- Carries the rear end of a counterbalance cylinder on a robot's column, held at one end only.
- Radial load: 24.7 kN in use, 37 kN when the safety valve opens. The cylinder rocks slowly through a small angle.
- Datum: the column's boss face.
- Column side, cast aluminium: bore 35 mm, 54 mm deep, with an M16 thread behind its floor.
- Outside the face: a spherical plain bearing with a 35 mm bore and a 35 mm wide inner ring. Its eye has a 55 mm bore, and must not slip off if the bearing fails.
- Room beyond the ring: 84 mm across and 16.5 mm deep, under a cap.
- It must come out again from the front; nothing can push from behind.
- One a robot, 1,000 a year.

An overhung pin bends most at the boss face. The load acts 17.5 mm out, in the middle of the ring, so 37 kN makes 648 N·m. A 35 mm pin with a 17.5 mm bore has a section modulus of 3,946 mm³: 164 MPa, and 110 in daily use. 42CrMo4 carries that with a wide margin.

53 mm of the shank sit in the column. That length spreads the load in the aluminium to about 80 MPa at the bore's edge in use.

A 62 mm head, 10 mm thick, clamps the inner ring and is wider than the eye's 55 mm bore, so it also catches a loose eye. An M16 screw runs through the pin, and its head sinks flush into a 25.5 mm counterbore.

The mouth of that counterbore is threaded M27 × 1.5. With the screw out, a puller grips there. All of it is round, so the pin is turned in two chuckings.

The model, in build123d:

```python
"""Pivot pin. z = 0 is the underside of its head, 35 mm outside the column's boss face; +z runs into the column."""

import math
from typing import NamedTuple
from build123d import *

PITCH = {3: 0.5, 4: 0.7, 5: 0.8, 6: 1, 8: 1.25, 10: 1.5, 12: 1.75, 16: 2, 20: 2.5, 24: 3}
CLEAR = {3: 3.4, 4: 4.5, 5: 5.5, 6: 6.6, 8: 9, 10: 11, 12: 13.5, 16: 17.5, 20: 22, 24: 25}
FINE = 1.5  # pitch of the puller's thread
KEY_W = 5
KEY_SUNK = 3
SNUG = 0.012
LEAD_IN = 1  # chamfer of milled seats


def spot(axis, at, level):
    """The point that lies at `level` along an axis, and at `at` across it."""
    u, v = at
    return Vector({"x": (level, u, v), "y": (u, level, v), "z": (u, v, level)}[axis])


def way(side):
    return spot(side[1], (0, 0), 1 if side[0] == "+" else -1)


def across(axis, level):
    return Pos(spot(axis, (0, 0), level)) * Location({"x": Plane.YZ, "y": Plane.XZ, "z": Plane.XY}[axis])


def polar(r, angle, centre=(0, 0)):
    return (centre[0] + r * math.cos(math.radians(angle)), centre[1] + r * math.sin(math.radians(angle)))


def outline(points):
    """A polygon; a third number rounds that corner."""
    corners = [Vector(p[0], p[1]) for p in points]
    bends = []
    for k, (p, corner) in enumerate(zip(points, corners)):
        back, on = (corners[k - 1] - corner).normalized(), (corners[(k + 1) % len(corners)] - corner).normalized()
        r, half = p[2] if len(p) > 2 else 0, math.radians(back.get_angle(on)) / 2
        bends.append((corner + back * (r / math.tan(half)), corner + (back + on).normalized() * (r / math.sin(half) - r), corner + on * (r / math.tan(half))) if r else (corner,))
    edges = []
    for bend, following in zip(bends, bends[1:] + bends[:1]):
        edges += [Edge.make_three_point_arc(*bend)] if len(bend) > 1 else []
        edges.append(Edge.make_line(bend[-1], following[0]))
    face = Face(Wire(edges))
    return Sketch([face if face.normal_at().Z > 0 else -face])


def lobes(u0, r0, u1, r1):
    """Two circles on the u axis, and the tangents between them."""
    a = 90 - math.degrees(math.asin((r0 - r1) / (u1 - u0)))
    p, q = polar(r0, a, (u0, 0)), polar(r1, a, (u1, 0))
    with BuildSketch() as sketch:
        with BuildLine():
            Line(p, q)
            ThreePointArc(q, (u1 + r1, 0), (q[0], -q[1]))
            Line((q[0], -q[1]), (p[0], -p[1]))
            ThreePointArc((p[0], -p[1]), (u0 - r0, 0), p)
        make_face()
    return sketch.sketch


def slab(sketch, axis, a, b, mode=Mode.ADD, draft=0, edge=0):
    """Extrudes a sketch from a to b along an axis, with draft toward b, or with its rims rounded."""
    run = spot(axis, (0, 0), b - a).normalized()
    face = (across(axis, a) * sketch).face()
    face = face if face.normal_at().dot(run) > 0 else -face
    solid = extrude(face, abs(b - a), dir=run, taper=draft, mode=Mode.PRIVATE).solid()
    if edge:
        solid = solid.fillet(edge, [e for e in solid.edges() if abs((e @ 0.5 - e @ 0.25).dot(run)) < 1e-6])
    add(solid, mode=mode)


def spun(profile, axis="z", at=(0, 0), mode=Mode.ADD):
    """Revolves (radius, level) corners about an axis."""
    origin, run = spot(axis, at, 0), way("+" + axis)
    out = way("-z") if axis == "x" else way("-x")
    revolve(Plane(origin, x_dir=out, z_dir=out.cross(run)) * outline(profile), Axis(origin, run), mode=mode)


class Turned(NamedTuple):
    """A stepped round piece: (diameter, level where that step ends), outside and inside."""
    start: float
    outside: list
    inside: list = []
    edge: float = 0.5

    @property
    def end(self):
        return self.outside[-1][1]

    def side(self, inner):
        """(radius, level) corners of the outside or the bore; ends and shoulders are chamfered, grooves are not."""
        steps = (self.inside or [(0, self.end)]) if inner else self.outside
        sign, last = (-1 if inner else 1), len(steps) - 1
        size = [sign * d for d, _ in steps]
        sunk = [0 < k < last and max(size[:k]) > size[k] < max(size[k + 1:]) for k in range(last + 1)]
        points, z0 = [], self.start
        for k, (d, z1) in enumerate(steps):
            r, c = d / 2, self.edge if d else 0
            before = c and (k == 0 or size[k] - size[k - 1] > 3 * c and not sunk[k - 1])
            after = c and (k == last or size[k] - size[k + 1] > 3 * c and not sunk[k + 1])
            points += [(r - sign * c, z0), (r, z0 + c)] if before else [(r, z0)]
            points += [(r, z1 - c), (r - sign * c, z1)] if after else [(r, z1)]
            z0 = z1
        return points


def turned(piece, axis="z", mode=Mode.ADD):
    bore = piece.side(True)
    while len(bore) > 2 and bore[-1][0] == bore[-2][0] == 0:
        bore.pop()
    shut = [(0, piece.end)] if bore[-1][0] and not piece.inside else []
    if bore[-1][0] == 0 and bore[-1][1] < piece.end:
        shut = [(0, piece.end)]
    spun(piece.side(False) + shut + bore[::-1], axis, mode=mode)


class Pad(NamedTuple):
    """A round face of a casting that is cast with stock and milled flat."""
    point: Vector
    out: Vector
    d: float
    inner: float


class Seat(NamedTuple):
    """A bored seat with a lead-in; `cored` is the diameter that is open under its floor."""
    point: Vector
    out: Vector
    d: float
    depth: float
    cored: float
    above: float


class Groove(NamedTuple):
    """A circlip's groove in a seat; `point` lies level with its inner wall."""
    point: Vector
    out: Vector
    d: float
    width: float
    bore: float


class Holes(NamedTuple):
    """Drilled, reamed or tapped holes; `sink` is a counterbore's (diameter, depth)."""
    points: list
    out: Vector
    d: float
    depth: float
    pitch: float = 0
    through: bool = False
    sink: tuple = ()
    reamed: bool = False


def drilled(side, level, points, d, depth, **more):
    return Holes([spot(side[1], p, level) for p in points], way(side), d, depth, **more)


def tapped(side, level, points, m, depth, through=False, pitch=0):
    return drilled(side, level, points, m, depth, pitch=pitch or PITCH[m], through=through)


def cutters(feature):
    """The solids that a seat or a set of holes takes away."""
    if isinstance(feature, Pad):
        return []
    if isinstance(feature, Groove):
        return [Solid.make_cylinder(feature.d / 2, feature.width, Plane(feature.point, z_dir=feature.out))]
    r, deep = feature.d / 2, feature.depth
    if isinstance(feature, Seat):
        mouth = [(r + LEAD_IN, 0), (r, -LEAD_IN)] if not feature.above else [(r, feature.above)]
        steps, points = [(0, feature.above), *mouth, (r, -deep), (0, -deep)], [feature.point]
    else:
        over = 2 if feature.pitch or not feature.through else 0.5
        mouth = [(feature.sink[0] / 2, over), (feature.sink[0] / 2, -feature.sink[1]), (r, -feature.sink[1])] if feature.sink else [(r, over)]
        core, run_out = r - feature.pitch / 2, deep + 3 * feature.pitch
        foot = [(r, -deep), (core, -deep), (core, -run_out), (0, -run_out)] if feature.pitch else [(r, -deep), (0, -deep)]
        steps, points = [(0, over), *mouth, *([(r, -deep - 0.5), (0, -deep - 0.5)] if feature.through else foot)], feature.points
    tool = Solid.revolve(Face(Wire.make_polygon([(a, 0, b) for a, b in steps])), 360, Axis.Z)
    return [tool.moved(Location(Plane(p, z_dir=feature.out))) for p in points]


def machine(features):
    if tools := [tool for feature in features for tool in cutters(feature)]:
        add(tools, mode=Mode.SUBTRACT)


def key_seats(d, seats):
    """Closed key seats on the +x side of a shaft along z: (middle, length)."""
    for middle, length in seats:
        reach = (length - KEY_W) / 2
        slot = Pos(0, middle) * Rot(0, 0, 90) * lobes(-reach, KEY_W / 2, reach, KEY_W / 2)
        slab(slot, "x", d / 2 - KEY_SUNK, d / 2 + 1, Mode.SUBTRACT)


PIVOT_D = 35
PULLER, LUG_PULLER = [tapped("-z", level, [(0, 0)], m, deep, pitch=FINE) for level, m, deep in ((-10, 27, 9), (-3, 20, 14))]  # PULLER is the thread in this pin's head, round its screw; LUG_PULLER is not used here
PIVOT_PIN = Turned(-10, [(62, 0), (PIVOT_D + SNUG, 88)], [(PULLER.d - FINE, 6), (CLEAR[16], 88)], 1)  # it is overhung, and its head is wider than its eye's bore
steps = PIVOT_PIN
cuts = [PULLER]
keys = ()

with BuildPart() as piece:
    turned(steps)
    machine(cuts)
    key_seats(steps.outside[0][0], keys)

result = piece.part
```
